A stepper motor turns a diffraction grating through a worm and wheel, and this is the worm. The wheel is phosphor bronze with 90 right-hand helical teeth of module 0.8, at 3.3 degrees, 6 mm wide, 73.7 mm across its tips. One turn of the motor must advance it one tooth, and the wheel must never drive the motor back.

Distances run from the motor's flange. A bracket covers the first 2.5 mm. The shaft is 5 mm in diameter and ends at 22; from 7 onward it has a flat, 2 mm from its axis. The wheel's centre lies level with 33, 43.06 mm from the shaft's axis. Speed is a few hundred rpm, greased. A stall puts 3 N m on the wheel, which is 83 N along the worm. 600 a year.

The centre distance leaves a pitch diameter of 14 mm. With one start the lead is 0.8π = 2.51 mm and the lead angle 3.3 degrees. Greased steel on bronze, with friction near 0.1, holds up to about 5.7 degrees, so the wheel can't drive it.

The mesh lies 11 mm beyond the end of the motor's shaft, so the worm has to reach out. It is 38 mm long and starts 5 mm from the flange. The first 14 mm are a plain collar with an M3 set screw over the shaft's flat. A narrow neck gives the threading tool its run-out, and the thread spans 10 mm either side of the mesh. The collar begins 14 mm from the mesh, clear of the wheel's tips.

I turn it from 11SMnPb30, which cuts a clean thread, with a reamed 5 mm bore so that it runs true. A film of oil keeps off rust.

The model, in CadQuery:

```python
"""Worm. Its z starts at the collar's end, 5 mm from the motor's flange; only MESH_Z and WORM_Z run from the flange."""

import math
import cadquery as cq

MODULE = 0.8
WORM_D = 14
WORM_TIP = 0.6
LEAD = math.pi * MODULE
MESH_Z = 33
WORM_Z = 5
WORM_L = 38

WORM_TOP, WORM_ROOT, WORM_NECK = WORM_D / 2 + MODULE, WORM_D / 2 - 1.25 * MODULE, (14, 18)
WORM_OUTLINE = [
    (0, WORM_NECK[0]),
    (WORM_ROOT - 0.2, WORM_NECK[0]),
    (WORM_ROOT - 0.2, WORM_NECK[1]),
    (WORM_TOP, WORM_NECK[1]),
    (WORM_TOP, WORM_L - 2),
    (WORM_ROOT - 0.2, WORM_L),
    (0, WORM_L),
]
WORM_START = MESH_Z - WORM_Z - 5.5 * LEAD
WORM_BORE = 5
WORM_SET_D, WORM_SET_Z = 3, 7

# one turn of the gap between the threads
flare = (WORM_TOP + 0.1 - WORM_ROOT) * math.tan(math.radians(20))
helix = cq.Workplane(obj=cq.Wire.makeHelix(LEAD, LEAD, WORM_ROOT))
turn = (
    cq.Workplane("XZ")
    .polyline([
        (WORM_ROOT, -WORM_TIP / 2),
        (WORM_TOP + 0.1, -WORM_TIP / 2 - flare),
        (WORM_TOP + 0.1, WORM_TIP / 2 + flare),
        (WORM_ROOT, WORM_TIP / 2),
    ])
    .close()
    .sweep(helix, isFrenet=True)
)

# threaded length and neck
worm = cq.Workplane("YZ").polyline(WORM_OUTLINE).close().revolve(360, (0, 0), (0, 1))
for k in range(10):
    worm = worm.cut(turn.translate((0, 0, WORM_START + k * LEAD)))

# hub
worm = worm.union(cq.Workplane("XY").circle(WORM_D / 2).extrude(WORM_NECK[0]))

# reamed bore, and the set screw's hole from the +y side into it
worm = worm.cut(cq.Workplane("XY").circle(WORM_BORE / 2).extrude(WORM_L))
worm = worm.cut(
    cq.Workplane("XZ").center(0, WORM_SET_Z).circle(WORM_SET_D / 2).extrude(-WORM_D)
)

result = worm
```
